A palm-sized indoor quadcopter of 18.7 g needs its clockwise propeller (seen from above). Two go on each craft, so 400,000 a year.

Take the motor's top face as z 0, on the shaft axis. The shaft is 0.8 mm in diameter, plain, and stands 4.5 mm out. Around it the canopy has a 3.6 mm hole whose rim reaches z 1.7. The next rotor's axis is 35 mm away, with a propeller of the same size that is this one's mirror image and turns anticlockwise, and a guard rail stands at a radius of 19.9 mm or more. Nothing may reach above z 7.2, the top of the guards.

Each propeller must give 0.044 N at about 32,000 rpm, close to hover, and 0.08 N at 43,000 rpm, for no more than 0.3 mN m. Beginners will hit furniture with it. The customer changes it at home, without glue or solder.

Two blades of 31 mm diameter leave 4 mm to the neighbouring disc. With an estimated thrust coefficient of 0.14, 32,000 rpm gives 0.14 x 1.2 x 533² x 0.031⁴ = 0.044 N; a thrust stand must confirm it.

I injection mould it in PP, which is light and bends in a knock. The blade is a cambered section, mostly 0.75 mm thick, pitched 30 degrees at the root and 15 at the tip because the tip moves faster. The root thickens to about 1.2 mm where it enters the hub.

The 3.1 mm hub dips into the canopy's hole with 0.3 mm around it and stops 0.5 mm above the motor. That puts 4 mm of the shaft inside the hub. Three flats on a 0.75 mm circle do the gripping: they yield more easily than a full round bore and still let the propeller be pulled off. A shallow dimple in the top keeps the gate mark below the surface, on the axis.

Without a mark, only the slant of the blades tells this propeller from its anticlockwise twin. A customer who fits the wrong one gets thrust downward, and the craft tips over. So each blade has a raised A on top near the root, 1.5 mm tall and 0.1 mm proud. One on each blade keeps the balance, and the letter's sides run straight up, so that the mould opens freely. The twin's designer is asked for a B of the same height; the leaflet must show which shaft takes which.

The model, in CadQuery:

```python
"""Propeller CW. z 0 is the blades' plane, 3.9 mm above the motor's top face."""

from math import cos, radians, sin
import cadquery as cq

SHAFT_D = 0.8
HUB_D = 3.1
HUB_FOOT = -3.4
HUB_TOP = 2.4
HUB_BORE, HUB_GRIP, HUB_BORE_DEPTH = 0.85, 0.05, 4.0  # three flats in the bore grip the shaft
GATE_DIMPLE_D, GATE_DIMPLE = 0.9, 0.2  # in the hub's top
BLADE = [  # radius, leading edge, trailing edge, pitch angle, thickness; the root swells into the hub
    (0.9, 1.0, -1.0, 30, 1.6), (1.7, 1.15, -1.15, 29, 1.1), (2.6, 1.35, -1.4, 28, 0.85), (4.5, 1.75, -2.0, 25, 0.8),
    (7, 1.95, -2.55, 21, 0.75), (9.5, 1.95, -2.8, 18, 0.75), (12, 1.75, -2.85, 16, 0.75), (13.8, 1.5, -2.7, 15, 0.72),
    (14.8, 1.2, -2.4, 15, 0.65), (15.5, 0.1, -1.2, 15, 0.45)]
FOIL = [(0.015, 0.3), (0.06, 0.62), (0.15, 0.92), (0.3, 1), (0.5, 1), (0.7, 0.86), (0.86, 0.54), (0.95, 0.34), (0.988, 0.22)]  # shares of chord and thickness
CAMBER = 0.03
MARK_AT, MARK_H = 5.0, 0.11  # radius of the letter's middle; its height straight up, which is 0.1 square to the blade
MARKS = {  # each letter's outline, then the holes in it: A turns clockwise, B anticlockwise
    -1: [[(-0.7, -0.75), (-0.4, -0.75), (-0.28, -0.4), (0.28, -0.4), (0.4, -0.75), (0.7, -0.75), (0.17, 0.75), (-0.17, 0.75)],
         [(-0.18, -0.12), (0.18, -0.12), (0, 0.38)]],
    1: [[(-0.5, -0.75), (0.25, -0.75), (0.5, -0.5), (0.5, -0.15), (0.4, 0), (0.5, 0.15), (0.5, 0.5), (0.25, 0.75), (-0.5, 0.75)],
        [(-0.2, -0.47), (0.2, -0.47), (0.2, -0.14), (-0.2, -0.14)], [(-0.2, 0.14), (0.2, 0.14), (0.2, 0.47), (-0.2, 0.47)]]}


def blade_section(radius, lead, trail, pitch, thickness, hand):
    """A cambered aerofoil; hand is 1 for a blade that turns anticlockwise."""
    c, s = cos(radians(pitch)), sin(radians(pitch))
    chord = (lead - trail) / c
    shares = [(0, 0), *FOIL, (1, 0), *[(along, -up) for along, up in reversed(FOIL)]]
    outline = [(lead / c - along * chord, up * thickness / 2 + 4 * CAMBER * chord * along * (1 - along)) for along, up in shares]
    points = [cq.Vector(radius, hand * (a * c - b * s), a * s + b * c) for a, b in outline]
    return cq.Wire.assembleEdges([cq.Edge.makeSpline(points, periodic=True, parameters=list(range(len(points) + 1)))])


def propeller(hand):
    r = HUB_D / 2
    prop = (
        cq.Workplane("XZ")
        .moveTo(0, HUB_FOOT)
        .lineTo(r - 0.12, HUB_FOOT)
        .lineTo(r, -0.9)
        .lineTo(r, HUB_TOP - r)
        .tangentArcPoint((0, HUB_TOP), relative=False)
        .close()
        .revolve(360, (0, 0, 0), (0, 1, 0))
    )
    blade = cq.Workplane(obj=cq.Solid.makeLoft([blade_section(*row, hand) for row in BLADE]))

    # the letter is cut from a copy of the blade that is raised by the letter's height
    mark = cq.Workplane("XY", origin=(MARK_AT, 0, 0))
    for outline in MARKS[hand]:
        mark = mark.polyline(outline).close()
    mark = mark.extrude(HUB_TOP, both=True).intersect(blade.translate((0, 0, MARK_H)))

    for angle in (90, 270):
        prop = prop.union(blade.rotate((0, 0, 0), (0, 0, 1), angle))
        prop = prop.union(mark.rotate((0, 0, 0), (0, 0, 1), angle))

    foot = cq.Workplane("XY", origin=(0, 0, HUB_FOOT))
    flats = foot.polygon(3, 2 * (SHAFT_D - HUB_GRIP)).extrude(HUB_BORE_DEPTH)
    bore = foot.circle(HUB_BORE / 2).extrude(HUB_BORE_DEPTH).intersect(flats)
    bore_mouth = cq.Solid.makeCone(HUB_BORE / 2 + 0.2, HUB_BORE / 2 - 0.1, 0.35, pnt=cq.Vector(0, 0, HUB_FOOT))
    dimple = cq.Solid.makeCone(
        GATE_DIMPLE_D / 2 - 0.05, GATE_DIMPLE_D / 2, GATE_DIMPLE, pnt=cq.Vector(0, 0, HUB_TOP - GATE_DIMPLE)
    )
    return prop.cut(bore).cut(bore_mouth).cut(dimple)


result = propeller(-1)
```
